A ring turning on a fixed 14.8 mm spigot, inside a 26.6 mm well, closes the contacts of a rotary switch. With z = 0 at its thrust face, it lifts two opposed studs that reach in to radius 9.8 mm. Their undersides start at z = 0.1 and must rise 5.2 mm. The resistance is about 6 N at first, jumps to about 80 N when the contacts touch after 4 mm, and ends near 100 N. A rotor in front turns 90° and drives it through two opposed blocks, each 62° wide, which reach back to z = 5.3 from a disc at z = 10.5. The ring must lag the rotor by 28° in both directions. Two fixed blocks in the well, 15° wide, from radius 10.3 mm outward and up to z = 4.3, are there to stop it at OFF. Volume is 50,000 a year, with grease for life.

Helical cam faces, drive teeth and bearing all come out of one mould, so the ring is injection moulded in PA6-GF30 V0. It turns with 0.25 mm of play on the spigot.

The resistance sets the cam's shape. While the load is still light, the ramp climbs 3.8 mm in 20°, about 44° at mid radius. Just after the contacts touch it eases to 0.9 mm in 9°, about 27°, so the high force acts on the gentle slope. A flat at 5.3 mm follows, on which the studs rest at ON without turning the ring back.

Two teeth, each 90° wide, stand between the rotor's blocks. In each half turn 180 − 62 − 90 leaves the 28° of lag. They are 10.2 mm high and clear the rotor's disc by 0.3 mm.

A 15° heel at the end of each flat meets the fixed block at OFF. The material under the flats is cored to 2.2 mm, so that the thick sectors do not sink.

The model, in build123d:

```python
"""Cam ring. It lifts the carrier's studs to close, and holds them on two flats"""

from build123d import *

DRAFT = 0.5
PLAY = 0.3
SHUT_OFF = 3  # the lean of edges where a mould's halves shut on each other
CUT = Mode.SUBTRACT
GAP, OVERTRAVEL = 4, 1.2
STROKE = GAP + OVERTRAVEL
RING_Z = -6.8
SPIGOT_D = 14.8
TRACK_IN, TRACK_OUT = 9.8, 13
CAM_Z = -1.5
DWELL = 3
CLOSING = (16, 0.6), (36, 4.4), (45, CAM_Z - RING_Z)  # the ring's closing cams: angle and height of toe, knee and top
TOOTH = 90
HEEL = 15
DISC_Z = CAM_Z + STROKE


def pad(outline, z0, z1, at=((0, 0),), mode=Mode.ADD, draft=DRAFT, ease=0, lean=None):
    """Extrudes an outline from z0 to z1 at each place, with draft toward z1; ease rounds the edges there.

    lean names an axis: the two end faces along it take the shut-off angle.
    """
    way = 1 if z1 > z0 else -1
    solid = extrude(outline, abs(z1 - z0), dir=(0, 0, way), mode=Mode.PRIVATE).solid()
    if draft:
        solid = solid.draft(solid.faces().filter_by(Plane.XY, reverse=True), Plane.XY, way * draft)
    if lean:
        ends = solid.faces().sort_by(lean)
        solid = solid.draft([ends[0], ends[-1]], Plane.XY, way * SHUT_OFF)
    if ease:
        solid = solid.fillet(ease, solid.faces().sort_by(Axis.Z, reverse=way > 0)[0].edges())
    with Locations(*[(x, y, z0) for x, y in at]):
        add(solid, mode=mode)


def post(d, z0, z1, at=((0, 0),), mode=Mode.ADD, draft=DRAFT, ease=0):
    """A drafted boss or hole."""
    with BuildSketch() as outline:
        Circle(d / 2)
    pad(outline.sketch, z0, z1, at, mode, draft, ease)


def sector(inner, outer, start, end):
    """A part of a ring, between two angles."""
    with BuildSketch() as outline:
        with BuildLine():
            arcs = [CenterArc((0, 0), r, start, end - start) for r in (inner, outer)]
            for at in (0, 1):
                Line(arcs[0] @ at, arcs[1] @ at)
        make_face()
    return outline.sketch


def ramp(inner, start, end, depth):
    """A helical cam face from one (angle, z) to another, with its depth of material above it."""
    (a0, z0), (a1, z1) = start, end
    with BuildSketch(Plane.XZ.rotated((0, 0, a0))) as section:
        with Locations(((inner + TRACK_OUT) / 2, z0 + depth / 2)):
            Rectangle(TRACK_OUT - inner, abs(depth))
    helix = Edge.make_helix((z1 - z0) * 360 / (a1 - a0), z1 - z0, TRACK_OUT, (0, 0, z0)).rotate(Axis.Z, a0)
    sweep(section.sketch, helix, is_frenet=True)


hub, top, end = TRACK_IN - PLAY, DISC_Z - RING_Z - PLAY, DWELL + TOOTH
flat, height = CLOSING[-1]
with BuildPart() as ring:
    for low, high in zip(CLOSING, CLOSING[1:]):
        ramp(hub - 1, low, high, -height)
    split(bisect_by=Plane.XY)
    pad(sector(hub - 1, TRACK_OUT, flat, end), 0, height, draft=0)
    # The rotor drives the tooth; the heel meets the housing at OFF and keeps the ring from overrunning at ON
    pad(sector(hub - 3, hub, DWELL, end), 0, top)
    pad(sector(hub - 1, TRACK_OUT, end - HEEL, end), 0, top)
    add(ring.part.rotate(Axis.Z, 180))
    post(2 * hub, 0, height - 0.2)
    for mouth in (0, top):
        post(SPIGOT_D + 0.25, mouth, height - 0.2, mode=CUT)
    with PolarLocations(0, 2):
        pad(sector(hub - 0.2, TRACK_OUT - 1.8, flat - 5, end - 10), 0, height - 2.2, mode=CUT, draft=1)

result = ring.part
```
